Seven expansion slots at the back of a server case are closed by covers until a card is fitted, and air should still leave through them. The cover takes the place of a standard PCIe card bracket (120 x 18.42 x 0.86 mm, slots 20.32 apart). From the shelf's top face, the panel's inner face and the slot's centre line, its M3 screw sits 9.2 to the side and 5.08 outward; the panel's opening is 13 wide, from 9 to 104 below the shelf, and a strap 113.5 below the shelf leaves a gap of 1.4 for the lower end. At 3,000 cases a year that makes 21,000 covers.

The outline follows the standard bracket, so the cover goes in and out exactly as a card does. The free choices are sheet, vents and process.

At 21,000 a year a progressive die is worth having. It pierces, trims, makes the single bend and parts the piece from its strip. Galvanised steel 0.8 thick is close to a bracket's own thickness and slips easily into the 1.4 gap with its 10.2-wide tongue.

Thirty-one hexagons of 4.2 across flats stand in two staggered columns. They reach from 13 to 101 below the shelf and within 5 of the centre line, so all of them open into the panel's window. The webs between them are at least 1.3, more than the sheet's thickness, which the punches need. A plain 4 mm hole takes the screw.

CAD program (CadQuery, mm):

```python
"""Slot cover. PCIe bracket, 120 x 18.42; the origin is where its back meets the shelf."""

from math import sqrt
import cadquery as cq

BRACKET_W, BRACKET_L, BRACKET_T, BRACKET_SCREW = 18.42, 120, 0.8, (9.2, 5.08)      # PCIe bracket and its screw

t, w, tip = BRACKET_T, BRACKET_W / 2, BRACKET_T - BRACKET_L
outline = [(-5.1, tip), (5.1, tip), (5.1, tip + 7.3), (w, tip + 11.4), (w, -7), (w + 4, -3), (w + 4, -t),
           (-w + 4, -t), (-w + 4, -3), (-w, -7), (-w, tip + 11.4), (-5.1, tip + 7.3)]

# Upright plate with its vent holes, 4.2 across flats
plate = (
    cq.Workplane("XZ")
    .polyline(outline).close()
    .pushPoints([(2.4 * (-1) ** k, -15 - 2.8 * k) for k in range(31)])
    .polygon(6, 2 * 4.2 / sqrt(3))
    .extrude(t)
)

# Shelf and its bend; the inside radius is one thickness
s = sqrt(0.5)
shelf = (
    cq.Workplane("YZ", origin=(-w + 4, 0, 0))
    .moveTo(0, -t)
    .lineTo(-t, -t)
    .threePointArc((t - 2 * t * s, -t + 2 * t * s), (t, t))
    .lineTo(10.6, t)
    .lineTo(10.6, 0)
    .lineTo(t, 0)
    .threePointArc((t - t * s, -t + t * s), (0, -t))
    .close()
    .extrude(BRACKET_W)
)
screw_hole = cq.Workplane("XY").moveTo(*BRACKET_SCREW).circle(4 / 2).extrude(t)

cover = plate.union(shelf.cut(screw_hole), clean=False)

result = cover
```
